At the end of a motor shaft, a stack of bearing rings has to be held against the propeller's pull.

Requirements, from the outer face of the last bearing:
- Press on the inner ring only: 12 mm bore, 17.1 mm outside. The rubber seal begins just beyond it.
- Centre in the ring's bore. The shaft ends 1.5 mm below the face and has an M5 thread for a countersunk screw.
- Carry 3,000 N of screw force plus 265 N of thrust.
- Clear a circlip, whose lugs reach in to 19.6 mm diameter, and a fixed cover 5 mm above the face. Nothing that turns may touch either.
- Stand damp air and 4,050 rpm.
- Supply 30,000 a year.

This is a small, round, highly loaded washer, so it is turned from 420 stainless bar, which stands the damp.

The outside is 16.8 mm. That covers nearly the whole face of the inner ring and stays off the seal. Allowing for the ring's chamfered bore, the contact is about π x (8.4² - 6.3²) = 97 mm², so 3,265 N presses with 34 MPa.

A pilot, 11.9 mm across and 1 mm long, centres it in the bearing's bore and still stops 0.5 mm short of the shaft. All of the screw's force therefore goes into the rings.

The disc is 3.5 mm thick, which sinks the M5 head completely and leaves 1.5 mm to the cover. The pilot and its shoulder are turned first, in one setting, so that they are square to each other. The countersink follows from the other side.

CAD program (CadQuery, mm):

```python
"""Retainer. Clamps the stack of inner bearing rings on the motor shaft, and carries the whole thrust."""

import cadquery as cq

SHAFT_R = 6
RETAINER_R, RETAINER_H, RETAINER_PILOT = 8.4, 3.5, 1
CLEARANCE = {2.2: 1.25, 2.5: 1.45, 3: 1.7, 4: 2.25, 5: 2.75}  # radius of the hole for each screw


def countersink(size):
    """The seat of an ISO 10642 head: hole diameter, head diameter and angle."""
    head = 1.12 * size + 0.05
    return 2 * CLEARANCE[size], 2 * head, 90


pilot = SHAFT_R - 0.05
retainer = (
    cq.Workplane("XY")
    .circle(RETAINER_R)
    .extrude(RETAINER_H)
    .faces(">Z")
    .edges()
    .chamfer(0.4)
    .faces("<Z")
    .workplane()
    .circle(pilot)
    .extrude(RETAINER_PILOT)
    .faces("<Z")
    .edges()
    .chamfer(0.3)
    .faces(">Z")
    .workplane()
    .cskHole(*countersink(5))
)

result = retainer
```
